- Spindle of an optical encoder: takes its turn from a coupling and carries a glass code disc. Datum: the coupling end's face.
- Coupling: a tongue 15 long and 3.85 wide enters the end face by 2.5 and presses sideways on the slot's flanks. The slot is to be 4 wide.
- Two bearings, 8 x 16 x 5, from 6 to 11 and from 18 to 23. Their inner rings are 10.6 outside; a spring loads the pair with 11 N.
- Disc hub: a cap bored 8 mm that slips over the far end. The inside of its floor must come to rest at 26.5, since that sets the disc's gap to its sensor. An M3 screw through the floor reaches 6 mm further in.
- Housing: bore 18.5 up to 4.5, then 13 up to the first bearing.
- 2,500 rpm, 14 N mm, close to 100 °C, no rust near the disc. 6,000 a year.

Loads are tiny, so accuracy and cleanness decide. It is turned from 303 stainless bar, which cuts freely and sheds no rust onto the disc.

The head is 16 across and 4 long, which gives the coupling's tongue its full length to bear on; the slot is 4 wide and 3 deep, half a millimetre deeper than the tongue reaches. Behind the head a 10 mm neck passes through the housing's 13 mm bore and backs the first bearing, on its inner ring only.

From 6 on, the spindle is 7.98 all the way. That leaves 0.02 for retaining compound in the bearings, which are bonded while the spring loads them. A press fit would dent such small bearings or lock them before the preload had settled.

The end face at 26.5 is the stop for the disc's hub, so turned lengths set the gap without shims. An M3 thread, 7 deep, takes the screw that draws the hub home.

CAD program (FreeCAD, mm):

```python
"""Encoder shaft."""

import math

import FreeCAD as App
import Part
from FreeCAD import Vector

THREADS = {2: (0.4, 1.6, 2.4), 2.5: (0.45, 2.05, 2.9), 3: (0.5, 2.5, 3.4), 4: (0.7, 3.3, 4.5), 6: (1, 5, 6.6)}
DRILL_POINT = 140
LEAD_IN = 0.5
FRAME_AT, FRAME_L = 14, 193
ENCODER_BEARING = (8, 16, 5, 10.6)  # 688
BEARING_SLIDE = 0.02
REAR_AT = FRAME_AT + FRAME_L
REAR_T = 11
REAR_END = REAR_AT + REAR_T
STUB_D = 16
SHAFT_END = 216
SLOT_W = 4
SLOT_DEPTH = 3
COUPLING_T = 2
COUPLING_GAP = 0.5
HEAD_AT = SHAFT_END + COUPLING_T + 2 * COUPLING_GAP
HEAD_L, HEAD_NECK_D, SPINDLE_END, SPINDLE_TAP = 4, 10, 245.5, 7
MOUNT_L = 20
HOUSING_AT = REAR_END + MOUNT_L
HOUSING_T = 4
HOUSING_END = HOUSING_AT + HOUSING_T
PAIR_SPAN = 12
PAIR_AT = HOUSING_END - PAIR_SPAN - ENCODER_BEARING[2]


def lean(length, angle):
    return length * math.tan(math.radians(angle))


def section(points):
    """Half of a round piece, through (radius, z)."""
    corners = [Vector(r, 0, z) for r, z in points]
    return Part.Face(Part.makePolygon(corners + corners[:1]))


def tapped_hole(d, depth):
    """A blind thread below z = 0, with its tap drill 1.5 pitches deeper."""
    pitch, drill, _ = THREADS[d]
    floor = -depth - 1.5 * pitch
    profile = section([(0, 0), (d / 2, 0), (d / 2, -depth), (drill / 2, -depth), (drill / 2, floor),
                       (0, floor - lean(drill / 2, 90 - DRILL_POINT / 2))])
    return profile.revolve(Vector(0, 0, 0), Vector(0, 0, 1), 360)


SPINDLE_L, SPINDLE_R = SPINDLE_END - HEAD_AT, (ENCODER_BEARING[0] - BEARING_SLIDE) / 2
SPINDLE_CONTOUR = [(SPINDLE_R - LEAD_IN, SPINDLE_L), (SPINDLE_R, SPINDLE_L - LEAD_IN), (SPINDLE_R, PAIR_AT - HEAD_AT),
                   (HEAD_NECK_D / 2, PAIR_AT - HEAD_AT), (HEAD_NECK_D / 2, HEAD_L), (STUB_D / 2, HEAD_L), (STUB_D / 2, 0)]

shaft = section([(0, 0), (0, SPINDLE_L), *SPINDLE_CONTOUR]).revolve(Vector(0, 0, 0), Vector(0, 0, 1), 360)
shaft = shaft.cut(Part.makeBox(SLOT_W, 2 * STUB_D, SLOT_DEPTH, Vector(-SLOT_W / 2, -STUB_D, 0)))
shaft = shaft.cut(tapped_hole(3, SPINDLE_TAP).translated(Vector(0, 0, SPINDLE_L)))

result = shaft
Part.show(result)
```
